- Brings three 220 V phases and earth into a servo motor; 3.1 A peak; IP54 with the plug fitted.
- Datum: centre of the face on the earthed housing; x along the motor, z outward.
- Housing: M2 threads at (±7, ±11.9); window 7.1 × 10.4 centred at (4.05, 1.6); earth screw head at (−1.5, −6), 4.7 wide, standing 0.9 high; M2 set screw that locks the stator at (−5.6, 2.7), flush with the face.
- Gasket strip: 0.8 wide, 1 high.
- Blades, 2 × 0.5 with 2.18 wide roots, at x = 3.1, y = ±1.6 and ±4.9, entered from below. The three from y = 4.9 to −1.6 are live and continue through the window.
- Two unwired brake pins at (−3.4, ±3.25).
- Plug: mouth 11.1 × 14.4; M2 screws into 3 × 2.6 brass inserts at (0, ±11.8).
- Frame up to 105 °C. Yearly need 50,000.

Live parts stand close to earthed metal here, so the material is flame-retardant PBT-GF30, moulded round the brake pins and inserts.

The blades are pressed in from below. Their slots are 2.1 mm wide, so each root bites by 0.08 mm into a 1.3 mm floor. Lead-ins guide them.

Under the floor a skirt 1.7 mm deep enters the window with 0.05 mm of play a side. Two 0.8 mm partitions give each phase a cell of its own. The brake pins' ends keep 0.8 mm of plastic between them and the housing.

The base measures 18.4 × 28 mm. A groove 0.8 mm deep squeezes the 1 mm gasket by 20% once the base lands on the housing. A conical recess clears the earth screw. The deck is 3.6 mm high, leaving 1 mm under the inserts, and the shroud ends at 5 mm with walls of about 0.9 mm.

The model, in build123d:

```python
"""Power socket. Moulded round two brake pins and two inserts, with slots for the four blades; z = 0 is the face on the housing."""

import functools
import math
from build123d import *

LEAD_IN = 0.3
STATOR_D = 36
LOCK_ANGLE = 96
LOCK_Z = 30.7
LOCK_DEPTH = 0.5
CLEAR_M2 = 2.3
POWER_X, POWER_Z = -4.5, 36.3
BASE, BASE_T, BASE_R, DECK_H = (18.4, 28), 2, 2.2, 3.6
DECK_SIDE, DECK_KNEE, DECK_TAB = 7.5, (5.2, 9.9), 1.9
POWER_SCREW_PITCH, INSERT_PITCH, INSERT_NECK_D = (14, 23.8), 23.6, 2.6
INSERT_D, INSERT_L, INSERT_NECK_L = 3, 2.6, 0.6  # the plug is screwed down on the inserts' necks
SHROUD, MOUTH, SHROUD_H, LEDGE_H, FLOOR_T = (12.8, 16.2), (11.1, 14.4), 5, 4.2, 1.3
TROUGH, TROUGH_X = (3.6, 13.6), 2.95
CELL, CELL_X, CELL_PITCH, CELL_FLOOR = (3.6, 4.25), -2.95, 6.6, 2
GUIDE_W, GUIDE_PITCH, CORING, CORING_PITCH, CORING_DEPTH = 0.7, 6.6, (0.65, 1.3), 2.75, 1.5
BLADE_T = 0.5
BLADE_PITCH = 3.25
BLADE_X = 3.1
BLADE_YS = [(1.5 - k) * BLADE_PITCH for k in range(4)]  # U, V, W, earth
BLADE_SLOT_W = 2.1
PIN_W, PIN_T, PIN_X, PIN_PITCH, PIN_H = 0.65, 0.4, -3.4, 6.5, 4.1
PIN_BED = 0.8  # plastic under the blind ends of the brake pins
PIN_ROOT_W = 1.15
ANCHOR_BED = 0.35
GROOVE = (16.1, 19)
GROOVE_W = 1.2
GROOVE_DEPTH = 0.8
WINDOW, WINDOW_AT, WINDOW_R, SKIRT_T, SKIRT_H = (7.1, 10.4), (4.05, BLADE_YS[1]), 1.6, 0.8, 1.7  # window for the three tails
EARTH_AT = (-1.5, -6)
EYE_D = 4.8
LOCK_AT = (LOCK_Z - POWER_Z, (STATOR_D / 2 - LOCK_DEPTH) * math.cos(math.radians(LOCK_ANGLE)) - POWER_X)


def turned(points):
    """A half section of (radius, z) points, to be revolved about z."""
    with BuildSketch(Plane.XZ) as section:
        Polygon(*points, align=None)
    return section.sketch


def rounded(size, radius, z=0, at=(0, 0)):
    with BuildSketch(Plane.XY.offset(z)) as face:
        with Locations(at):
            RectangleRounded(*size, radius)
    return face.sketch


def grown(size, by):
    return size[0] + 2 * by, size[1] + 2 * by


POWER_SCREWS = [(i * POWER_SCREW_PITCH[0] / 2, j * POWER_SCREW_PITCH[1] / 2) for i in (-1, 1) for j in (-1, 1)]
POWER_INSERTS = [(0, j * INSERT_PITCH / 2) for j in (1, -1)]


def gasket_band(width):
    with BuildSketch() as band:
        RectangleRounded(*grown(GROOVE, width / 2), 2 + width / 2)
        RectangleRounded(*grown(GROOVE, -width / 2), 2 - width / 2, mode=Mode.SUBTRACT)
    return band.sketch


def skirt_cells():
    """The inside of the skirt that pilots the power socket in its window: a cell for each phase blade"""
    with BuildSketch() as cells:
        with Locations(WINDOW_AT):
            RectangleRounded(*grown(WINDOW, -0.05 - SKIRT_T), WINDOW_R - SKIRT_T)
            with GridLocations(0, BLADE_PITCH, 1, 2):
                Rectangle(WINDOW[0], SKIRT_T, mode=Mode.SUBTRACT)
    return cells.sketch


def contact_pin(floor, height, tail):
    """A thin contact with two lugs that lie buried in the socket's floor."""
    w, root, low, high = PIN_W / 2, PIN_ROOT_W / 2, ANCHOR_BED, floor - ANCHOR_BED
    side = [(w, -tail), (w, low), (root, low + 0.1), (root, high - 0.1), (w, high), (w, height - 0.4), (w - 0.1, height)]
    with BuildPart() as contact:
        with BuildSketch():
            Polygon(*side, *[(-x, y) for x, y in side[::-1]], align=None)
        extrude(amount=PIN_T)
    return contact.part


def make_brake_pin():
    return contact_pin(CELL_FLOOR - PIN_BED, PIN_H - PIN_BED, 0)


PIN_UP = Rot(0, 0, 90) * Rot(90, 0, 0) * Pos(0, 0, -PIN_T / 2)
BRAKE_SEATS = [Pos(PIN_X, side * PIN_PITCH / 2, PIN_BED) * PIN_UP for side in (1, -1)]


@functools.cache
def brake_contacts():
    pin = make_brake_pin()
    return [seat * pin for seat in BRAKE_SEATS]


def insert_body():
    """z = 0 is the top of the neck; the knurl is drawn plain."""
    with BuildPart() as body:
        revolve(turned([(0, 0), (0, -INSERT_L), (INSERT_D / 2, -INSERT_L), (INSERT_D / 2, -INSERT_NECK_L),
                        (INSERT_NECK_D / 2, -INSERT_NECK_L), (INSERT_NECK_D / 2, 0)]), Axis.Z)
    return body.part


corner = [(BASE[0] / 2, DECK_SIDE), DECK_KNEE, (DECK_TAB, BASE[1] / 2)]
side, pins, insert, cells = corner + [(-x, y) for x, y in corner[::-1]], brake_contacts(), insert_body(), skirt_cells()
with BuildPart() as socket:
    extrude(rounded(BASE, BASE_R), BASE_T)
    with BuildSketch(Plane.XY.offset(BASE_T)) as deck:
        Polygon(*side, *[(-x, -y) for x, y in side], align=None)
        fillet(deck.vertices(), 1)
    extrude(amount=DECK_H - BASE_T, taper=1)
    extrude(rounded(SHROUD, 1.6, DECK_H), SHROUD_H - DECK_H, taper=1)
    fillet(socket.edges().group_by(Axis.Z)[-1], 0.2)
    extrude(rounded(MOUTH, 0.9, SHROUD_H), LEDGE_H - SHROUD_H, taper=1, mode=Mode.SUBTRACT)
    extrude(rounded(TROUGH, 0.4, LEDGE_H, (TROUGH_X, 0)), FLOOR_T - LEDGE_H, taper=1, mode=Mode.SUBTRACT)  # trough for the blades
    with BuildSketch(Plane.XY.offset(LEDGE_H)):  # a cell for each brake pin
        with Locations((CELL_X, 0)), GridLocations(0, CELL_PITCH, 1, 2):
            RectangleRounded(*CELL, 0.2)
    extrude(amount=CELL_FLOOR - LEDGE_H, taper=1, mode=Mode.SUBTRACT)
    with BuildSketch(Plane.XY.offset(LEDGE_H)):  # slots for the plug's partitions, and the cored middle rib
        with Locations((CELL_X, 0)), GridLocations(0, GUIDE_PITCH, 1, 3):
            Rectangle(CELL[0], GUIDE_W)
        with GridLocations(0, CORING_PITCH, 1, 5):
            Rectangle(*CORING)
    extrude(amount=-CORING_DEPTH, mode=Mode.SUBTRACT)
    with Locations(*POWER_SCREWS, *POWER_INSERTS):
        Hole(CLEAR_M2 / 2)
    with Locations(*[(x, y, DECK_H) for x, y in POWER_INSERTS]):
        add(insert, mode=Mode.SUBTRACT)
    # Blade slots with their lead-ins, room over the lock screw and the earth screw, gasket groove and skirt
    with BuildSketch():
        with Locations(*[(BLADE_X, y) for y in BLADE_YS]):
            Rectangle(BLADE_SLOT_W, BLADE_T)
    extrude(amount=FLOOR_T, mode=Mode.SUBTRACT)
    with BuildSketch():
        with Locations(*[(BLADE_X, y) for y in BLADE_YS]):
            Rectangle(*grown((BLADE_SLOT_W, BLADE_T), LEAD_IN))
    extrude(amount=LEAD_IN, taper=45, mode=Mode.SUBTRACT)
    with Locations(LOCK_AT):
        Cylinder(1.3, 0.6, mode=Mode.SUBTRACT)
    with Locations(EARTH_AT):
        Cone(EYE_D / 2, 1.3, 1.1, align=(Align.CENTER, Align.CENTER, Align.MIN), mode=Mode.SUBTRACT)
    extrude(gasket_band(GROOVE_W), GROOVE_DEPTH, mode=Mode.SUBTRACT)
    extrude(rounded(grown(WINDOW, -0.05), WINDOW_R, at=WINDOW_AT) - cells, -SKIRT_H)
    add(pins, mode=Mode.SUBTRACT)

result = socket.part
```
